- Presses a jockey pulley against a mower's cutter belt; two belts, so 600 a year.
- Datum: pivot axis, seen from above, pulley along +x; mm.
- Pivot: a hub of 30 outside diameter.
- Pulley: M10 bolt at (130, 0). The belt pushes back with 235 N, up to 40 above the arm's middle.
- Spring: hooks on a pin with an 8 mm spigot, 105 from the pivot at -125 degrees, and pulls 290 N nearly square to that line.
- To change a belt, a fitter swings the arm back 18 degrees against the spring with a half-inch breaker bar, about 40 N m.
- Heat, dust and damp under a guard.

Pulley, pivot and spring pin make a bell crank, which I cut in one piece from flat plate. The thickness comes from the pulley's bolt: an M10 thread wants about its own diameter, so the plate is 10 mm and the hole is tapped in it. No nut is needed underneath.

The breaker bar gets a 13 mm square hole half way along the spring's limb. There the limb is about 36 mm wide, and 40 N m gives some 20 N/mm² beside the square. The plate is S355, which this stress alone would not ask for.

Both limbs taper from a 24 mm radius round the hub to 15 mm at the pulley and 12 mm at the spring pin. The hub's hole is 30.3 mm and the pin's 8.2 mm, so both drop in for welding.

The model, in CadQuery:

```python
"""Jockey arm."""

import math
import cadquery as cq

THICK_PLATE = 10

JOCKEY_ARM = 130
JOCKEY_TAIL = 105
TAIL_ANGLE = -125
JOCKEY_HUB = (30, 22)
WRENCH_SQUARE = 13
SPRING_NECK = 8
JOCKEY_BOLTS = ((10, 35), (10, 55))


def band(length, r1, r2):
    """The plate inside a band round two wheels: r1 at the origin, r2 at length along x."""
    angle = math.acos((r1 - r2) / length)
    c, s = math.cos(angle), math.sin(angle)
    return (
        cq.Workplane("XY")
        .moveTo(r1 * c, r1 * s)
        .threePointArc((-r1, 0), (r1 * c, -r1 * s))
        .lineTo(length + r2 * c, -r2 * s)
        .threePointArc((length + r2, 0), (length + r2 * c, r2 * s))
        .close()
        .extrude(THICK_PLATE)
    )


def make_jockey_arm():
    """A bell crank about the origin: the jockey stands on x, the spring pulls the tail."""
    pivot = 24
    square = (
        cq.Workplane("XY")
        .box(WRENCH_SQUARE, WRENCH_SQUARE, THICK_PLATE, centered=(True, True, False))
        .edges("|Z")
        .fillet(1)
        .translate((JOCKEY_TAIL / 2, 0, 0))
    )
    tail = (
        band(JOCKEY_TAIL, pivot, 12)
        .cut(square)
        .pushPoints([(JOCKEY_TAIL, 0)])
        .circle((SPRING_NECK + 0.2) / 2)
        .cutThruAll()
        .rotate((0, 0, 0), (0, 0, 1), TAIL_ANGLE)
    )
    return (
        band(JOCKEY_ARM, pivot, 15)
        .union(tail)
        .pushPoints([(0, 0)])
        .circle((JOCKEY_HUB[0] + 0.3) / 2)
        .cutThruAll()
        .pushPoints([(JOCKEY_ARM, 0)])
        .circle(JOCKEY_BOLTS[0][0] / 2)
        .cutThruAll()
    )


result = make_jockey_arm()
```
